Wheel centre for a toy sports car, four to a car. Datum: the wheel's axis, measured outward from the tyre's inner face; mm.

- Tyre: soft, 36 outside and 12 wide. Its bore is 24.6, from 1.4 to 11.6, with an inward lip of 22.6 bore in front of that. It must stay on by its own stretch.
- Axle: a fixed steel pin, shank 3.5, between a 6 diameter stub ending at 2.0 and a head 5 across, 1 high, whose underside is at 8.0.
- It spins freely by hand, with slight end play.
- Load: a child leaning on the tail with 50 N puts 30 N on one wheel.
- Seen from outside it should be a silver sports wheel with open-looking spokes. The pin's head may show in the hub.
- 400,000 a year.

The tyre grips by stretch, so the barrel is 25 across, 0.4 more than the tyre's bore, and its inner end pushes up to the lip.

The hub is bored 3.7 for the 3.5 pin and runs from 2.15 to 7.85, which leaves 0.3 of end play. With 30 N on 5.7 mm of bore the pressure is 1.5 MPa, so ABS runs on the steel without a bush. Beyond the bore the hub opens into a cup round the pin's head.

A closed web, 1.6 thick, joins hub and barrel. Five pairs of spokes stand 4.3 proud of it, so the wheel looks open but stays stiff and needs no shut-offs. A stepped ring on the web suggests a brake disc. Everything draws along the axis. The piece is injection moulded and then sprayed silver.

The model, in CadQuery:

```python
"""Rim."""

import cadquery as cq

PLAY = 0.1
TYRE_Y = 39.5
RIM_R = 12.5
SPOKE_PAIRS = 5
STUB_Y = 41.5
HUB_Y = 47.5
AXLE_D = 3.5
HUB_BORE = AXLE_D + 2 * PLAY
SPOKE = [(3.8, 0.55), (RIM_R - 0.8, 1.9), (RIM_R - 1, 3.1), (3.6, 1.75)]


def make_rim():
    hub, stub = HUB_Y - TYRE_Y - 0.15, STUB_Y - TYRE_Y + 0.15       # 0.3 of end play
    barrel = [(RIM_R - 1.4, 5), (RIM_R - 1.3, 1.4), (RIM_R - 0.07, 1.4), (RIM_R + 0.05, 11.3), (RIM_R - 1, 11.3), (RIM_R - 1.6, 6.6)]
    brake_disc = [(8.2, 6.6), (8, 7.6), (6.4, 7.6), (6.2, 8.2)]
    hollow_hub = [(4.6, 8.2), (4.4, 11.2), (4, 11.6), (3.3, 11.6), (3, 11.2), (2.8, hub), (HUB_BORE / 2, hub), (HUB_BORE / 2, stub), (3.6, stub), (3.7, 5)]
    rim = (
        cq.Workplane("XZ")
        .polyline(barrel + brake_disc + hollow_hub)
        .close()
        .revolve(360, (0, 0, 0), (0, 1, 0))
    )
    spoke = cq.Workplane("XY", origin=(0, 0, 6)).polyline(SPOKE).close().extrude(4.9, taper=1)
    pair = spoke.union(spoke.mirror("XZ"))
    for k in range(SPOKE_PAIRS):
        rim = rim.union(pair.rotate((0, 0, 0), (0, 0, 1), k * 360 / SPOKE_PAIRS))
    return rim


result = make_rim()
```
